Sixty wafer prealigners a year each need one of these. The spindle is earthed at its lower end, where a silver-graphite pad rubs on a turning dome and wears. This part must keep the pad's dust off the controller board below and out of the cleanroom's air. Heights are from the top face of the leaf spring that carries the pad.
- Leaf: phosphor bronze, 8 mm wide, with a round end 4 mm beyond the pad's centre. It presses the pad upward with 0.35 N and carries this part too.
- Pad: 6 mm across, 1.5 mm high. The leaf rises as it wears.
- Encoder collar: 16 mm across, turning at 60 rpm, lower end at +3 mm. The pad may stand 1.6 mm off its axis.
- The fixed encoder case starts at +9 mm.
- The dust is wiped out when the pad is renewed, with the spindle lifted away.

Dust leaves the pad sideways, so an open cup stands round it and reaches past the collar's lower end. The cup is 5 mm high and the collar starts at 3, so they overlap by 2 mm. The 22 mm bore leaves 3 mm round the collar, and still 1.4 when the pad stands 1.6 off the axis.

The floor is 1 mm thick. That leaves 2 mm under the collar, more than the 1.5 mm by which the leaf can rise as the pad wears.

A 6.1 mm hole in the floor centres the cup on the pad. The leaf is 8 mm wide and closes this hole from below.

The cup is turned from brass, which can be soldered to the bronze leaf, and nickel-plated. With 1 mm walls it weighs about 700 mm³ x 0.0085 = 6 g. The leaf therefore carries 0.06 N besides its 0.35 N of contact force. The open top lets a wipe reach the dust.

The part in FreeCAD (millimetres):

```python
"""Dust cup. Stands round the contact and laps the encoder's collar: the wear dust stays in it, off the controller and out of the air."""

import FreeCAD as App
import Part
from FreeCAD import Vector

EDGE = 0.5  # chamfer on handled edges and lead-ins
CONTACT_D = 6
DUST_CUP_D, DUST_CUP_H, DUST_CUP_WALL, DUST_CUP_HOLE = 24, 5, 1, CONTACT_D + 0.1


def half_section(points, z0=0):
    """Half the section of a turned piece, from (diameter, height) pairs; z0 becomes its origin."""
    corners = [Vector(d / 2, 0, z - z0) for d, z in points]
    return Part.Face(Part.makePolygon(corners + corners[:1]))


bore = DUST_CUP_D - 2 * DUST_CUP_WALL
section = half_section([
    (DUST_CUP_HOLE, 0), (DUST_CUP_D, 0), (DUST_CUP_D, DUST_CUP_H), (bore + 2 * EDGE, DUST_CUP_H), (bore, DUST_CUP_H - EDGE),
    (bore, DUST_CUP_WALL), (DUST_CUP_HOLE, DUST_CUP_WALL)])
cup = section.revolve(Vector(0, 0, 0), Vector(0, 0, 1), 360)

result = cup
Part.show(result)
```
